- Purpose: hold a microswitch under a cold plate so that the closed bottom cover presses its lever. When the cover comes off, the switch shuts down the RF power.
- Datum: the midpoint between two M3 threads in the plate's underside, 20 mm apart and 7 mm deep.
- Cover: its inner face is 46 mm below the plate.
- Switch: 27.8 × 15.9 × 10.3 mm, lever downwards, centred 36 mm below the plate. Its mounting face is vertical, parallel to the line of the threads and 20 mm in front of it. The body is on the side towards the threads.
- Its two 3.1 mm holes are 22.2 mm apart along the switch and 10.3 mm in height; seen from the front, the left one is lower.
- Room: a 10 mm bar, fitted later, runs parallel to the line of the threads, its axis 22 mm below the plate and 1 mm in front of them.
- Load: a 7 g switch, its lever's spring and two thin wires.
- The switch is fitted first, then the whole is fixed from below. 400 a year, no dies.

A horizontal face at the plate and a vertical one at the switch call for an angle. I saw a 34 mm length from 45 × 30 × 4 mm 6061-T6 angle, then drill and tap it. That needs no bending and no dies.

- **Wall:** 4 mm gives the M3 switch screws eight turns of thread in the upright itself, so no nuts are needed.
- **Upright:** 45 mm, which ends 1 mm above the cover. The lower switch hole is 41.15 mm below the plate, so 2.35 mm of metal remains under its thread.
- **Length:** the switch holes are 11.1 mm either side of the middle, and 34 mm leaves 4.4 mm of metal outside each.
- **Foot:** its two 3.4 mm holes are 24 mm from the upright's front face. The screw heads then clear those of the switch's own screws by 4.5 mm, so a screwdriver reaches them from below with the switch in place.

CAD program (CadQuery, mm):

```python
"""Switch bracket. The brief's datum lies at (-118, -1, 48); +Z is up and -Y is the front."""

import cadquery as cq

CLEAR = {3: 3.4, 4: 4.5, 5: 5.5, 6: 6.6}

COVER_T = 2
PLATE_Z = 58
PLATE_T = 20
BOTTOM = PLATE_Z - PLATE_T / 2
BRACKET, BRACKET_AT, BRACKET_HOLES = (34, 30, 45, 4), (-118, -25, BOTTOM), [(-10, 24), (10, 24)]  # length, foot, upright, wall
SWITCH_TAPS = [(-11.1, -5.15), (11.1, 5.15)]

(length, foot, upright, wall), (x, y, z) = BRACKET, BRACKET_AT
bracket = (
    cq.Workplane("YZ", origin=(x - length / 2, y, z))
    .polyline([(0, 0), (foot, 0), (foot, -wall), (wall, -wall), (wall, -upright), (0, -upright)])
    .close()
    .extrude(length)
    .copyWorkplane(cq.Workplane("XY", origin=BRACKET_AT))
    .pushPoints(BRACKET_HOLES)
    .circle(CLEAR[3] / 2)
    .cutBlind(-wall)
    .copyWorkplane(cq.Workplane("XZ", origin=(x, y + wall, COVER_T + 10)))
    .pushPoints(SWITCH_TAPS)
    .circle(3 / 2)
    .cutBlind(wall)
)

result = bracket
```
